- Task: cover a ring of screw heads and the gap between two fixed links of a robot arm, against dust and splashes (IP54).
- Datum: z = 0 at the shoulder where the first link's rebate begins.
- First link: 116 mm across before z = 0. Its lip is 112.8 mm across from z = 0 to 10 and carries 20 flush M4 heads.
- Gap: z = 10 to 10.5.
- Second link: 112.8 mm across for at least 2.5 mm after the gap.
- A bought rubber band, 10 mm wide and 1 mm thick, goes over the cover, stretched by about a tenth, and should end level with the 116 mm link.
- Both links are already joined when the cover goes on, and it must come off for service.
- Nothing turns here.
- 6,000 a year.

The cover cannot slide over an end of the arm, so it is slit with a knife and sprung open round the lip. PTFE takes that without cracking. A plain ring at 6,000 a year is quickly turned and parted from tube, with no mould.

The bore is 112.8 mm, to lie on both links, and the length is 12.3 mm. With 0.2 mm of play at the shoulder it ends at z = 12.5, 2 mm onto the second link.

Over the screws the wall is only 0.8 mm, for 9.8 mm of length. The stretched band lies in this step and comes about level with the 116 mm link. The last 2.5 mm keep the full 1.6 mm wall. This collar bridges the gap, where a thin wall would have no support, and stops the band from creeping off.

The part in CadQuery (millimetres):

```python
"""Medium slide ring. Drawn the other way up from the brief: z = 0 here is the collar's end, at the brief's z = 12.5, and z runs back toward the first link's shoulder."""

import cadquery as cq

RUN_GAP = 0.5
REBATE = 1.6
BAND_WALL = 0.8
RING_SHOWS = 2.5
SEAL_LAP = 1.8  # how far the slide ring lies on the land on the next link

r, lip = 58, 10
start = lip + RUN_GAP
land_r = r - REBATE
ring_width = start + SEAL_LAP
tube_band = ring_width - RING_SHOWS


def slide_ring_profile(band_width):
    """It covers the screws and bridges the gap between two links, and the band closes it onto both. Slit with a knife at fitting; drawn closed"""
    seat, step = r - BAND_WALL, ring_width - band_width
    return [(land_r, 0), (r, 0), (r, step), (seat, step), (seat, ring_width), (land_r, ring_width)]


profile = slide_ring_profile(tube_band)

result = cq.Workplane("XZ").polyline(profile).close().revolve(360, (0, 0, 0), (0, 1, 0))
```
